Each drawing machine has two of these swinging arms, so 600 are made a year. Measured from the shoulder, where the arm turns on a fixed M5 screw, an M5 x 8 screw 30 mm out serves as the follower and rests with up to 1.4 N on a cam whose middle plane lies about 4 mm from the arm's. A third M5 screw, 180 mm out, is held by the arm and carries the next link. Together, the parts hung on the arm put about 35 N mm on it at the follower. The arm's own weight adds to the effort at the hand, so it should be light, and any slack at the two held screws shows in the drawing. It moves at under 30° a second, indoors.

Low weight and two tight screws are the main demands. A straight bar of 3 mm plywood, laser-cut, weighs about 6 g. It needs no nuts, because the M5 screws form their own thread in 4 mm pilot holes. The shoulder hole is 5.2 mm, so the arm turns there with 0.2 mm of play.

The bar is 16 mm wide with round ends. That leaves 5.4 mm of wood on each side of the shoulder hole. At the follower's hole, 35 N mm on a section modulus of 126 mm3 gives about 0.3 MPa, so strength isn't the limit. The follower is loaded 4 mm off the arm's middle, so it presses the wood with up to 1.4/(5 x 3) + 6 x 1.4 x 4/(5 x 3²), about 0.8 MPa.

All three holes lie on the centre line, so the same piece serves either side when turned over.

The part in build123d (millimetres):

```python
"""Upper arm."""

from build123d import *

PLY = 3  # the sheets are sorted by thickness, 2.9 to 3.1
PILOT_D = 4
PIVOT_D = 5.2
LINK_L, LINK_W = 180, 16
FOLLOWER_AT = 30


def link_bar():
    """From a pivot at the origin to the next on +x."""
    with BuildSketch() as sketch:
        with Locations((LINK_L / 2, 0)):
            SlotCenterToCenter(LINK_L, LINK_W)
    return sketch.sketch


with BuildPart() as arm:
    with BuildSketch():
        add(link_bar())
        Circle(PIVOT_D / 2, mode=Mode.SUBTRACT)
        with Locations((FOLLOWER_AT, 0), (LINK_L, 0)):
            Circle(PILOT_D / 2, mode=Mode.SUBTRACT)
    extrude(amount=PLY)

result = arm.part
```
